We need a dipstick for the oil-filled crankcase of a water pump, 300 a year. It also closes the hole it sits in.

Take the flat seat on the crankcase's rear cover as datum. The seat lies at the bottom of a 25 mm round recess, 3 to 4 mm deep and open above. An M14 × 1.5 hole goes straight down through about 12 mm of wall. A rubber washer, 14 × 22 mm, lies on the seat and is 1.25 mm thick when tightened.

With the dipstick screwed home, the full level is 54 mm below the seat and the low level 66 mm below. The space underneath is free to 130 mm.

It is turned by hand, sits in warm splashing oil, and is hosed down from outside.

The two levels have to be readable on a thin, oily stem, so I mark them with steps in its diameter, which can't wear off like print. The steps lie 55 and 67 mm below the head. With the 1.25 mm washer that puts them 53.75 and 65.75 mm below the seat.

It is moulded in ABS. The widest place is the underside of the 24 mm knob, and everything tapers away from there in both directions, so a plain two-part mould releases it. The shank is moulded as a plain taper, 14.8 mm under the head and 14.4 mm at its lower end. The M14 thread and its relief are cut from it afterwards, which saves an unscrewing mould. A relief of 11.5 mm under the head lets the thread run out before the washer.

The knob and threaded shank are hollow from above. That keeps most walls near 3 mm, so the thick end doesn't sink as it cools. The stem ends 75 mm below the head, 8 mm past the low mark.

The part in CadQuery (millimetres):

```python
"""Dipstick."""

import cadquery as cq

DIP_THREAD = 14
DIP_L = 75
DIP_KNOB = 24


def turned(*corners):
    """A body of revolution about Z through (diameter, z) corners."""
    profile = cq.Workplane("XZ").polyline([(d / 2, z) for d, z in corners]).close()
    return profile.revolve(360, (0, 0), (0, 1))


def dipstick_body():
    """The finished dipstick, its thread drawn as a plain cylinder; two steps in its stem mark the oil level.
    z = 0 is the underside of the knob, 1.25 mm above the seat."""
    stem = [(0, -DIP_L), (2.2, -DIP_L), (2.4, 8 - DIP_L), (2.8, 8 - DIP_L), (3.1, 20 - DIP_L), (3.5, 20 - DIP_L), (4.3, -15)]
    thread = [(DIP_THREAD - 2, -15), (DIP_THREAD, -14), (DIP_THREAD, -3), (DIP_THREAD - 2.5, -3), (DIP_THREAD - 2.5, 0)]
    knob = [(DIP_KNOB, 0), (DIP_KNOB - 0.4, 16), (DIP_KNOB - 6, 16), (DIP_KNOB - 6.6, 3), (7.5, 3), (7, -12.5), (0, -12.5)]
    return turned(*stem, *thread, *knob)


result = dipstick_body()
```
